Needed: the palm of a child's powered hand, 20 a year. It joins the forearm to two fingers and a thumb. Datum: wrist centre, x toward the back, z up. Below the wrist the hand's own axes lean 10 degrees to the palm.

- Forearm: 43 mm across, hollow to 38.6 mm, with two tenons 19.5 mm long, from x -10 to 9, outer radius 19.1 mm. M3 threads in their palm faces at y ±12.3, z -13.
- Two tendon yokes pass between the tenons, the rear one 22 mm wide.
- Fingers (leaning axes): rubber roots 10.4 wide, 8.4 deep and 20 long with 0.8 mm barbs, entering at z -66, y ±7.5, back surface at x 7.
- Thumb (leaning axes): a root 10.4 x 11 x 10 long, entering at x -24, back surface at z -34.5.
- A tendon guide 38 mm wide goes in from the back, between z -46 and -28.5 (leaning axes), and lines up with the roots. Its nose is 12 mm wide, with its top at z -30.5.
- A cover 48 mm wide closes the back between z -45.7 and -19, from x -2.4 to 17 (leaning axes), with a seam of 0.3 mm to the hand. Two M3 screws hold it, in inserts in the hand at y ±17, z -24.
- 100 N from any side, 55 mm below the wrist.

The 100 N makes 5.5 N m at the wrist, so that joint governs the print. The hand is ABS and lies on a flat side. Its layers then run round the mortise instead of across it, and the mortise's bearing walls stand upright.

The mortise has 0.2 mm of play round the tenons. Two screws from the palm draw these against its wall at x -10, which is 6 mm thick under the screw heads, and so take up the play.

The roots' pockets are 0.6 mm narrower than the roots and widen for the barbs. The rubber is squeezed and snaps in, without glue, and a worn digit can be changed. Behind them an open chamber with 2.4 mm side walls takes the tendon guide, whose nose slides in a track that lines it up.

At 48 mm the hand is wider than its two fingers, which leaves room for screw bosses beside the yokes. Pockets in palm and knuckle save weight.

CAD program (CadQuery, mm):

```python
"""Hand body. Its leaning axes are a, toward the back, and b, up toward the wrist."""

import cadquery as cq

PLAY = 0.2  # between printed pieces
SEAM = 0.3  # under the tenons' ends
LEAD_IN = 0.5
FAR = 60  # a cut that runs right through
WRIST_R = 21.5
WALL = 2.2
SCREW_BOSS_D = 8
TENON_R, TENON_L, TENON_X = WRIST_R - WALL - PLAY, 19.5, (-10, 9)
WRIST_SCREWS, WRIST_SEAT = [(side * 12.3, -13) for side in (-1, 1)], -16  # y, z; x
PILOT_H, PILOT_W, WRIST_LAND = 3, 28, 1
HAND_LEAN, HAND_W, HAND_EDGE, HAND_CORNER = 10, 48, 1, 1.5
HAND_BACK, THUMB_FACE, FINGER_FACE = 17, -24, -66
BOSS_TOP, BOSS_BOTTOM, BACK_TOP = -25, -47.5, -10
PALM_MIDDLE, PALM_END, KNUCKLE_R = (-12, -53.5), -3, 10
SADDLE_A, SADDLE_TOP, SADDLE_BOTTOM, SADDLE_T = -2.7, -18.7, -46, 2.4
SADDLE_SCREWS = [(side * 17, -24) for side in (-1, 1)]  # y, b
WAY_W, THUMB_WAY_W, WAY_PALM, WAY_BACK = 23.2, 12, -17, 14  # the yokes' way through the wrist
CHAMBER_TOP = -23  # on the palm's side, under the mortise
PALM_POCKET, KNUCKLE_POCKET = ((8.6, 21.6), (-44, -28)), ((-1, 12), (16, 21.6), -60)  # they lighten the hand: y, b; a, y, lower end
HAND = cq.Plane.XY().rotated((0, HAND_LEAN, 0))
FINGER_ROOT_L, FINGER_ROOT_DEEP = 20, 9.4
THUMB_ROOT_L, THUMB_ROOT_DEEP = 10, 12
FINGER_A, THUMB_B = 8, -33.5
FINGER_Y = 7.5  # the fingers stand 2 apart, so that the thumb meets both
ROOT_W, ROOT_SHOULDER, BARB, BARB_L = 10.4, 1, 0.8, 5
ROOT_SQUEEZE = 0.3  # a side, in its pocket
FINGER_ROOTS = [
    cq.Plane(HAND.toWorldCoords((FINGER_A, side * FINGER_Y, FINGER_FACE)), HAND.xDir, HAND.zDir)
    for side in (-1, 1)
]
THUMB_ROOT = cq.Plane(HAND.toWorldCoords((THUMB_FACE, 0, THUMB_B)), HAND.zDir, HAND.xDir)
NOSE_TOP = -30.5
NOSE_W = 12
TRACK_T = 2.4
TRACK_LEDGE = 1.4
CAVITY_FLOOR = THUMB_FACE + THUMB_ROOT_L
STROKE = 20
EYE_OUT = 5
CASE_Z = 20
EYE_Z = CASE_Z - EYE_OUT - STROKE
HAND_SIDE = cq.Plane(HAND.origin, HAND.xDir, HAND.yDir * -1)  # sketches in a, b


def block(xs, ys, zs, frame=cq.Plane.XY()):
    """A box between two values on each axis."""
    return (
        cq.Workplane(frame)
        .transformed(offset=(min(xs), min(ys), min(zs)))
        .box(*(abs(b - a) for a, b in (xs, ys, zs)), centered=False)
    )


def across(x, frame):
    """A workplane square to the frame's x axis, for sketches in y, z."""
    return cq.Workplane(cq.Plane(frame.toWorldCoords((x, 0, 0)), frame.yDir, frame.xDir))


def rounds(d, xs, places, frame=cq.Plane.XY()):
    """Bosses or holes along x, at each y, z."""
    return across(min(xs), frame).pushPoints(places).circle(d / 2).extrude(abs(xs[1] - xs[0]))


def both(size):
    return -size / 2, size / 2


def root_pocket(place, length, deep):
    """The pocket for a digit's barbed root."""
    half, neck = ROOT_W / 2 - ROOT_SQUEEZE, length - BARB_L
    side = [(half, 0), (half, neck), (half + BARB, neck), (half + BARB, length)]
    plan = side + [(-y, z) for y, z in reversed(side)]
    return across(-ROOT_SHOULDER, place).polyline(plan).close().extrude(ROOT_SHOULDER - deep)


def hand_block():
    """The flat-sided part of the hand."""
    hand = (
        cq.Workplane(HAND_SIDE)
        .moveTo(PALM_END, FINGER_FACE)
        .lineTo(HAND_BACK, FINGER_FACE)
        .lineTo(HAND_BACK, BACK_TOP)
        .lineTo(THUMB_FACE, BOSS_TOP)
        .lineTo(THUMB_FACE, BOSS_BOTTOM)
        .threePointArc(PALM_MIDDLE, (PALM_END, FINGER_FACE))
        .close()
        .extrude(HAND_W / 2, both=True)
    )
    for (a, b), r in (
        ((HAND_BACK, FINGER_FACE), KNUCKLE_R),
        ((THUMB_FACE, BOSS_BOTTOM), HAND_CORNER),
        ((PALM_END, FINGER_FACE), HAND_CORNER),
    ):
        corner = HAND.toWorldCoords((a, 0, b)).toTuple()
        hand = hand.edges(cq.selectors.NearestToPointSelector(corner)).fillet(r)
    # the top's edges stay sharp
    return hand.faces("|Y").edges("not >Z").fillet(HAND_EDGE)


inside = HAND_BACK - SADDLE_T
saddle = (SADDLE_BOTTOM, SADDLE_TOP)

# it laps the wrist's seam
pilot = (
    cq.Workplane("XY")
    .circle(TENON_R)
    .extrude(PILOT_H)
    .edges(">Z")
    .chamfer(LEAD_IN)
    .intersect(
        block((-FAR, TENON_X[0] - LEAD_IN), both(PILOT_W), (0, PILOT_H))
        .union(block((WAY_BACK, FAR), both(WAY_W), (0, PILOT_H)))
    )
)

hand = hand_block()
wrist = cq.Wire.makeCircle(WRIST_R, cq.Vector(0, 0, -WRIST_LAND), cq.Vector(0, 0, 1))
neck = cq.Solid.makeLoft([hand.faces(">Z").val().outerWire(), wrist], True)
hand = (
    hand.union(cq.Workplane(obj=neck))
    .union(cq.Workplane("XY").circle(WRIST_R).extrude(-WRIST_LAND))
    .union(pilot)
    .cut(block((SADDLE_A, FAR), both(FAR), saddle, HAND))
)

# the tendons' chamber, with a track for the guide block's nose
hand = hand.cut(
    block((CAVITY_FLOOR, SADDLE_A), both(HAND_W - 2 * SADDLE_T), (SADDLE_BOTTOM, CHAMBER_TOP), HAND)
)
track_a = (CAVITY_FLOOR, SADDLE_A - PLAY)
track = (
    block(track_a, both(NOSE_W + 2 * (PLAY + TRACK_T)), (SADDLE_BOTTOM, NOSE_TOP + PLAY + TRACK_T), HAND)
    .cut(block(track_a, both(NOSE_W + 2 * PLAY), (SADDLE_BOTTOM, NOSE_TOP + PLAY), HAND))
    .cut(block(track_a, both(NOSE_W - 2 * TRACK_LEDGE), saddle, HAND))
)
hand = hand.union(track)
for side in (-1, 1):
    palm_y = [side * y for y in PALM_POCKET[0]]
    knuckle_y = [side * y for y in KNUCKLE_POCKET[1]]
    hand = hand.cut(block((THUMB_FACE + SADDLE_T, CAVITY_FLOOR), palm_y, PALM_POCKET[1], HAND))
    hand = hand.cut(block(KNUCKLE_POCKET[0], knuckle_y, (KNUCKLE_POCKET[2], SADDLE_BOTTOM), HAND))
for y, b in SADDLE_SCREWS:
    hand = hand.union(rounds(SCREW_BOSS_D, (CAVITY_FLOOR, inside), [(y, b)], HAND))
    hand = hand.union(
        block((CAVITY_FLOOR, inside), (y - SCREW_BOSS_D / 2, y + SCREW_BOSS_D / 2), (b, SADDLE_TOP), HAND)
    )
hand = hand.cut(rounds(4, (inside - 7, inside), SADDLE_SCREWS, HAND))

# the yokes' way, the wrist's mortise with its screw holes, and the roots' pockets
mouth = HAND.toWorldCoords((inside, 0, SADDLE_TOP - 1))
floor = HAND.toWorldCoords((CAVITY_FLOOR, 0, CHAMBER_TOP - 1))
finger_way = (
    cq.Workplane("XZ")
    .polyline([
        (TENON_X[0], PILOT_H),
        (TENON_X[0], CHAMBER_TOP),
        (mouth.x, mouth.z),
        (WAY_BACK, EYE_Z),
        (WAY_BACK, PILOT_H),
    ])
    .close()
    .extrude(WAY_W / 2, both=True)
)
thumb_way = (
    cq.Workplane("XZ")
    .polyline([
        (WAY_PALM, PILOT_H),
        (WAY_PALM, EYE_Z),
        (floor.x, floor.z),
        (TENON_X[0], CHAMBER_TOP),
        (TENON_X[0], PILOT_H),
    ])
    .close()
    .extrude(THUMB_WAY_W / 2, both=True)
)
mortise_x = (TENON_X[0], TENON_X[1] + PLAY)
mortise = (
    cq.Workplane("XY")
    .circle(TENON_R + PLAY)
    .extrude(-TENON_L - SEAM)
    .intersect(block(mortise_x, both(FAR), (-FAR, FAR)))
)
hand = (
    hand.cut(finger_way)
    .cut(thumb_way)
    .cut(mortise)
    .cut(block(mortise_x, both(2 * SADDLE_SCREWS[1][0] - SCREW_BOSS_D), (CHAMBER_TOP - 1, -TENON_L)))
    .cut(rounds(3.4, (WRIST_SEAT, TENON_X[0]), WRIST_SCREWS))
    .cut(rounds(6.2, (-FAR, WRIST_SEAT), WRIST_SCREWS))
)
for place in FINGER_ROOTS:
    hand = hand.cut(root_pocket(place, FINGER_ROOT_L, FINGER_ROOT_DEEP))
hand = hand.cut(root_pocket(THUMB_ROOT, THUMB_ROOT_L, THUMB_ROOT_DEEP))

result = hand
```
